Behind the pelvis of an exoskeleton, a shelf carries battery and controller. It hangs on the rear face of a crossbeam 24 mm high, with M5 threads at mid-height 24 mm to each side, and 10 mm bolt heads 41 mm to each side. From 60 mm outward, that face is taken by the washers of the hip slides' screws, which are moved to suit the wearer. The shelf's top lies 20 mm above the beam's middle. Distances back from the beam: controller screws at 29 and 43 mm, 63 to each side; six 14 mm cable grommets for a 4 mm wall at 49 (10, 29 and 48 to each side); battery spigots of 6 mm at 79 and M4 thumb screws at 138, both 65 to each side. The battery's socket, 30 × 16 mm with screw ears, hangs through at 107, 56 to the left. A brake resistor needs cooling at 29.5. The 1.5 kg battery may be leaned on with 200 N, centred 111 mm back. Twenty a year.

One plate with one bend does it: a deck, and a flange down the beam's face. I cut it by laser from 5052-H32, which takes a 6 mm inside radius without cracking, and drill the flange's holes after bending so that they match the beam.

Battery and push make 215 N × 111 mm = 24 N m. The weakest line is the flange at its bolts, where two 5.5 mm holes and two 12 mm holes for the neighbouring bolt heads leave 81 of 116 mm. At 4 mm thickness that gives 24,000 / 216 = 111 MPa, against a yield of about 190. The grommets want 4 mm too.

The deck widens from 116 to 144 mm behind the bend to reach the battery's feet. Under the battery a 68 × 94 mm window saves about 68 g. The resistor is screwed flat to the deck, which spreads its heat.

CAD program (build123d, mm):

```python
"""Battery tray.

x points back, y to the right and z up. The crossbeam's rear face is at x = 179, and its middle at y = 0, z = 80.
"""

from build123d import *

CROSS_X = (165, 179)
CROSS_LEVELS = (23, 80)
FRAME_BOLT = 41
TRAY_T, TRAY_R, TRAY_Z, TRAY_END, TRAY_HALF, TRAY_FLANGE, TRAY_BOLTS = 4, 6, 96, 330, 72, (116, 19.5), (-24, 24)
CASE_X = (186, 238)
CASE_HALF = 70
RESISTOR_AT = (208.5, 0)
CABLE_X, CABLE_HOLES, CABLE_HOLE_D = 228, (-48, -29, -10, 10, 29, 48), 14
BOX_X = (246, 334)
SKID_Y, SPIGOT_X, SPIGOT_D, THUMB_X = 65, 258, 6, 317  # the battery stands on two spigots, and two thumb screws hold it
SOCKET_AT = (286, -56)
SOCKET = (30, 16, 22)
SOCKET_EARS = (40, 9, 2.5)
DECK_Z = TRAY_Z + TRAY_T
THREAD = {2.5: (0.45, 2.9), 3: (0.5, 3.4), 4: (0.7, 4.5), 5: (0.8, 5.5), 6: (1, 6.6), 8: (1.25, 9)}
TAPPER_CLEAR = 3.3
BASE = (Align.CENTER, Align.CENTER, Align.MIN)
UP = (0, 0, 1)
DOWN = (0, 0, -1)
AFT = (1, 0, 0)
LEFT = (0, -1, 0)


def aimed(point, way):
    return Plane(point, z_dir=way).location


def rods(d, length, points, way=UP, mode=Mode.ADD):
    with Locations(*[aimed(point, way) for point in points]):
        Cylinder(d / 2, length, align=BASE, mode=mode)


def holes(d, depth, mouths, way=DOWN):
    rods(d, depth, mouths, way, Mode.SUBTRACT)


def outline(points, plane=Plane.XY):
    with BuildSketch(plane) as sketch:
        with BuildLine():
            Polyline(*points, close=True)
        make_face()
    return sketch.sketch


def sector(radii, start, end, z=0):
    """A piece of a ring, between two angles from +x."""
    with BuildSketch(Plane.XY.offset(z)) as sketch:
        with BuildLine():
            inner, outer = (CenterArc((0, 0), radius, start, end - start) for radius in radii)
            Line(inner @ 0, outer @ 0)
            Line(inner @ 1, outer @ 1)
        make_face()
    return sketch.sketch


def both_ways(points):
    return points + [(x, -y) for x, y in points[::-1]]


def case_feet(z):
    return [(x, y, z) for x in (CASE_X[0] + 22, CASE_X[1] - 16) for y in (7 - CASE_HALF, CASE_HALF - 7)]


def on_skids(x, z):
    return [(x, way * SKID_Y, z) for way in (-1, 1)]


def resistor_screw(z):
    return [(RESISTOR_AT[0], RESISTOR_AT[1] - 5, z)]


TRAY_FLAT = CROSS_X[1] + TRAY_T + TRAY_R  # where the deck's bend begins


def socket_outline(grow=0):
    with BuildSketch() as sketch:
        RectangleRounded(SOCKET[0] + 2 * grow, SOCKET[1] + 2 * grow, 1 + grow)
        SlotCenterToCenter(SOCKET_EARS[0], SOCKET_EARS[1] + 2 * grow)
    return sketch.sketch


def tray_deck():
    neck = TRAY_FLANGE[0] / 2
    with BuildSketch() as deck:
        add(outline(both_ways([(TRAY_FLAT, neck), (TRAY_FLAT + 2, neck), (TRAY_FLAT + 9, TRAY_HALF), (TRAY_END, TRAY_HALF)])))
        fillet(deck.vertices().group_by(Axis.X)[-1], 4)
        with Locations(*[(CABLE_X, y) for y in CABLE_HOLES]):
            Circle(CABLE_HOLE_D / 2, mode=Mode.SUBTRACT)
        with Locations((sum(BOX_X) / 2, 7)):
            RectangleRounded(68, 94, 10, mode=Mode.SUBTRACT)
        add(Pos(*SOCKET_AT) * socket_outline(0.5), mode=Mode.SUBTRACT)
    return deck.sketch


def tray_front():
    """The front flange: x across the back, y down from its bend."""
    with BuildSketch() as flange:
        Rectangle(*TRAY_FLANGE, align=(Align.CENTER, Align.MIN))
        fillet(flange.vertices().group_by(Axis.Y)[-1], 3)
    return flange.sketch


def tray_bolts(x, places=TRAY_BOLTS):
    return [(x, y, CROSS_LEVELS[1]) for y in places]


axis_z, width = TRAY_Z - TRAY_R, TRAY_FLANGE[0]
with BuildPart() as tray:
    extrude(Pos(0, 0, TRAY_Z) * tray_deck(), TRAY_T, dir=UP)
    extrude(Plane((TRAY_FLAT, width / 2, axis_z), AFT, LEFT) * sector((TRAY_R, TRAY_R + TRAY_T), 90, 180), width, dir=LEFT)
    extrude(Plane((CROSS_X[1], 0, axis_z), LEFT, AFT) * tray_front(), TRAY_T, dir=AFT)
    holes(TAPPER_CLEAR, TRAY_T, case_feet(DECK_Z))
    holes(SPIGOT_D + 0.5, TRAY_T, on_skids(SPIGOT_X, DECK_Z))
    holes(THREAD[4][1], TRAY_T, on_skids(THUMB_X, DECK_Z))
    holes(3, TRAY_T, resistor_screw(DECK_Z))  # M3
    holes(THREAD[5][1], TRAY_T, tray_bolts(CROSS_X[1]), AFT)
    holes(12, TRAY_T, tray_bolts(CROSS_X[1], (-FRAME_BOLT, FRAME_BOLT)), AFT)  # room for the frame's bolts

result = tray.part
```
